Water that finds its way into a vehicle's hull has to be let out at the lowest plate. That plate is 1.9 mm structural steel, too thin to hold a drain plug by itself.

What the part must do:
- Hold an M10 x 12 hexagon plug, put in from below over a bonded sealing washer 16 mm across and 1.5 mm thick.
- Let the floor drain completely, with no puddle round the hole.
- Join the floor without leaking; the hole in the floor is cut to suit.
- Stay clear of stumps: the floor's underside is 155 mm above the ground, and the plug's 6.4 mm head must stay above 130 mm.
- Survive many openings with a spanner, in mud and wet.

Needed: 300 a year.

Two millimetres of floor would give the plug little more than one turn of thread, so the thread goes into a turned ring of S235 that is welded into the floor. It is 10 mm long. With the washer in place 10.5 mm of plug remains, so the thread is engaged over its whole length, about one diameter.

The ring's top lies flush with the inside of the floor, so nothing dams the water, and the other 8.1 mm stands out below. The plug's head then ends 139 mm above the ground.

At 22 mm outside, with 0.5 mm broken edges, the lower face is 21 mm across. That leaves 2.5 mm round the 16 mm washer, away from the weld at the floor. It is turned and tapped M10 from bar, welded all round, and painted with thread and sealing face masked.

The model, in CadQuery:

```python
"""Drain boss."""

import cadquery as cq

DRAIN_BOSS = (22, 10)


def sleeve(bore, outside, z0, z1, edge=0.5):
    """A ring with broken edges."""
    return (
        cq.Workplane("XY", origin=(0, 0, z0))
        .circle(outside / 2)
        .circle(bore / 2)
        .extrude(z1 - z0)
        .faces("|Z")
        .edges()
        .chamfer(edge)
    )


result = sleeve(10, DRAIN_BOSS[0], 0, DRAIN_BOSS[1])
```
